A motor swings a steel finger that pushes a paper stick out of its trough. Design the piece that joins finger and motor shaft.

- Shaft: 5 mm, with a flat 0.5 deep from 9 to 24 mm off the motor's face, where the shaft ends.
- The motor's bracket fills the first 3 mm.
- Finger: a steel pin, 4 x 60 mm. It must stand square to the shaft, with its middle line 15 mm from the motor's face, as it passes through a slot 6 mm wide. Its tip must reach 63 to 64 mm from the shaft's axis.
- The finger swings 37° and back for each serving. The motor gives 0.27 N m, and 0.5 at its peak.
- A wall stands 25 mm from the shaft's axis.
- The finger must not turn on the shaft or work loose.
- Number needed: 200 a year.

A short turned collar is enough: 6061 bar, 18 mm across and 16 long. It sits between 7 and 23 mm from the motor's face, clear of the bracket and just within the shaft's end.

Two cross holes meet the 5.02 mm bore at mid-length. One is tapped M4 for a set screw, which goes in with thread lock and bears on the shaft's flat. The other, opposite, is 3.98 mm and takes the finger as a press fit. The finger is pressed in to 3.5 mm from the axis, so its tip reaches 63.5.

That leaves 5.5 mm of grip. At the motor's peak the tip pushes with 0.5 / 0.0635 = 7.9 N, and the hole's wall sees about 23 MPa, far below the alloy's yield.

With both holes in one plane, the finger stands in the middle of its slot, with 1 mm to each side.

The model, in CadQuery:

```python
"""Ejector hub. z runs along the shaft, away from the motor; z = 0 is the hub's middle, 15 mm from the motor's face."""

import cadquery as cq

EDGE = 0.5

hub = (
    cq.Workplane("XY", origin=(0, 0, -8))
    .circle(18 / 2)
    .circle(5.02 / 2)
    .extrude(16)
    .faces("<Z or >Z")
    .edges()
    .chamfer(EDGE)
)

hub = hub.cut(cq.Workplane("YZ").circle(4 / 2).extrude(10))
hub = hub.cut(cq.Workplane("YZ").circle(3.98 / 2).extrude(-10))

result = hub
```
